Please design the front cross bar of a small scissor jack that raises a beaker in a laboratory sonicator. A screw turns in the middle of the bar and pulls a second bar towards it; the scissor arms hinge on the ends.

Work from the bar's centre, where the 6 mm screw crosses it at right angles. A 9 mm sleeve on the screw bears on the front, and a 9 mm clip sits behind, 12.2 mm from the sleeve. At each end two arms, 2.5 mm thick with 6.2 mm holes, fill the space from 33 to 38.2 mm. They must swing freely from 9 to 66 degrees.

The screw pulls with up to 800 N. With the jack down, nuts on neighbouring rods leave a radius of 7.8 mm around the bar's axis, from 27.8 mm outwards; beyond 46 mm the side rails leave 6.4 mm.

Sample spills and ethanol get onto it. One per unit, 1,500 a year.

The bar is bent like a beam: 800 N in the middle, held by the arms 35.6 mm out on either side. The screw hole weakens it exactly where the bending is greatest, so the body is 14 mm thick there, which leaves about 4 mm of metal above and below the 6.1 mm hole. The stress is 400 N × 35.6 mm / 101 mm³ = 141 MPa, which half-hard C360 stands. The radius of 7 mm leaves 0.8 mm to the rod nuts, before play in the pivots.

Two flats, 12 mm apart and 14 mm long, give the sleeve and the clip a flat face. On the round they would touch along a line only. The clip keeps 0.2 mm of play.

Each end steps down to a 6 mm journal, 5.5 mm long, for the two arms. Then comes an M5 thread, and its lock nut stops on the step instead of pinching the arms.

C360 turns and drills quickly and doesn't rust in spills. It is nickel plated.

The part in build123d (millimetres):

```python
"""Thrust bar."""

from build123d import *

ARM_T = 2.5
ARM_X = 33
ARM_PLAY = 0.2
OUTER_X = ARM_X + ARM_T + ARM_PLAY
ROD_D = 6
BAR_D, BAR_FLATS, BAR_THREAD, BAR_SHOULDER, BAR_END = 14, (12, 0, 14), 5, OUTER_X + ARM_T + ARM_PLAY, 47.5
SCREW_HOLE = 6.1
BAR_RELIEF = (3.9, BAR_SHOULDER, BAR_SHOULDER + 1.2)
CUT = Mode.SUBTRACT
FRONT = (90, 0, 0)


def barrel(d, z0, z1, mode=Mode.ADD, at=((0, 0),)):
    with Locations(*[(x, y, (z0 + z1) / 2) for x, y in at]):
        Cylinder(d / 2, z1 - z0, mode=mode)


def block(w, h, z0, z1, mode=Mode.ADD, at=((0, 0),)):
    with Locations(*[(x, y, (z0 + z1) / 2) for x, y in at]):
        Box(w, h, z1 - z0, mode=mode)


def groove(d, root, z0, z1):
    barrel(d + 1, z0, z1, CUT)
    barrel(root, z0, z1)


def flats(across, middle, length):
    block(50, 10, middle - length / 2, middle + length / 2, CUT, [(0, s * (across / 2 + 5)) for s in (-1, 1)])


def rim(part, z):
    """The largest circle at that height."""
    return part.edges().filter_by(GeomType.CIRCLE).filter_by_position(Axis.Z, z - 0.01, z + 0.01).sort_by(SortBy.RADIUS)[-1]


def screw_bar(hole):
    with BuildPart() as p:
        barrel(BAR_D, 0, ARM_X - 0.1)
        barrel(ROD_D, 0, BAR_SHOULDER)
        barrel(BAR_THREAD, 0, BAR_END)
        chamfer([rim(p, ARM_X - 0.1), rim(p, BAR_END)], 0.5)
        groove(BAR_THREAD, *BAR_RELIEF)
        mirror(about=Plane.XY)
        Cylinder(hole / 2, 2 * BAR_D, rotation=FRONT, mode=CUT)
    return p.part


with BuildPart() as p:
    add(screw_bar(SCREW_HOLE))
    flats(*BAR_FLATS)

result = p.part
```
